Four of these hang two carbon rails, with engine and payload, under a drone's belly. Datum: the rail's axis.

- Rail: carbon tube, 18 mm outside, 1 mm wall. It must neither slide nor be crushed.
- Belly: a flat face 23 mm above the axis. Two M4 x 16 screws come down through it from inside the body, 6 mm to either side of the rail's axis, and 10 mm of each projects below the face.
- A rubber engine bush on the rail bears against the clamp's side, 6 mm from its mid-plane.
- Engine, rails and clamps are put together on the bench and go up as one unit.
- Load: 190 N downward in a hard landing, and engine vibration at 150 Hz and above.
- Outdoors, near a warm engine; 120 a year.

The rail has to be gripped on the bench, before the hanging screws go in, so gripping and hanging use separate screws. The clamp is a 12 mm thick block of aluminium 6061-T6, milled and anodised; the thickness puts its side where the bush bears.

The bore is 18.04 mm. It nearly fits the tube before it is tightened, so the pinch closes round the carbon evenly and does not squeeze it oval. A 2 mm slit opens the bore to one side. There an M4 screw, 15 mm from the axis, passes a 5 mm ear and threads into the jaw below.

That screw is tightened to 0.5 N m and no more, with thread locker against the vibration. This gives about 625 N in the screw and, by the lever about the closed side of the bore, 1.5 kN on the tube: 7 N/mm² over 18 x 12 mm, or 63 N/mm² round the 1 mm wall. At a friction of 0.2 the two halves of the bore then hold some 600 N along the rail. The 3 N m usual for an M4 would put about 380 N/mm² round the wall and crush the carbon.

Above the bore a post 23 mm wide rises to the belly. It has two M4 threads 12 mm deep for the 10 mm of screw that arrives, and they end about 3 mm above the bore. Under the rail the jaw is also 3 mm thick. The post is cut away over the ear, which makes room for the pinch screw's head.

The model, in CadQuery:

```python
"""Rail clamp. Drawn flat about the rail's axis. Two screws from inside the body hang it up; a third, in its ear, draws the slit shut."""

import cadquery as cq

ARM_Z = 450
CLEAR_M4 = 4.5
BELLY = -105
BELLY_T = 2
PLATE_Z = ARM_Z + BELLY - BELLY_T
RAIL_D = 18
RAIL_Z = 320
CLAMP_T = 12
CLAMP_PITCH = 12
CLAMP_TAP = 12
CLAMP_H, CLAMP_JAW, CLAMP_CORNER, CLAMP_SLIT, CLAMP_BORE = PLATE_Z - RAIL_Z, 12, 1.5, 2, RAIL_D + 0.04
CLAMP_POST, CLAMP_REACH, CLAMP_EAR, PINCH_X = 11, 20, 6, 15


def clamp_outline():
    return (
        cq.Workplane("XY", origin=(-CLAMP_JAW, -CLAMP_JAW, 0))
        .rect(CLAMP_JAW + CLAMP_REACH, CLAMP_JAW + CLAMP_H, centered=False)
        .extrude(CLAMP_T / 2, both=True)
        .edges("|Z")
        .fillet(CLAMP_CORNER)
    )


bore = cq.Workplane("XY").circle(CLAMP_BORE / 2).extrude(CLAMP_T / 2, both=True)
slit = cq.Workplane("XY").center(CLAMP_REACH / 2, 0).rect(CLAMP_REACH, CLAMP_SLIT).extrude(CLAMP_T / 2, both=True)
above_ear = (
    cq.Workplane("XY", origin=(CLAMP_POST, CLAMP_EAR, 0))
    .rect(CLAMP_REACH, CLAMP_H, centered=False)
    .extrude(CLAMP_T / 2, both=True)
)

taps = (
    cq.Workplane("XZ", origin=(0, CLAMP_H, 0))
    .pushPoints([(side * CLAMP_PITCH / 2, 0) for side in (-1, 1)])
    .circle(4 / 2)
    .extrude(CLAMP_TAP)
)
pinch_clear = cq.Workplane("XZ", origin=(PINCH_X, CLAMP_EAR, 0)).circle(CLEAR_M4 / 2).extrude(CLAMP_EAR)
pinch_tap = cq.Workplane("XZ", origin=(PINCH_X, 0, 0)).circle(4 / 2).extrude(CLAMP_JAW)

clamp = (
    clamp_outline()
    .cut(bore)
    .cut(slit)
    .cut(above_ear)
    .cut(taps)
    .cut(pinch_clear)
    .cut(pinch_tap)
)

result = clamp
```
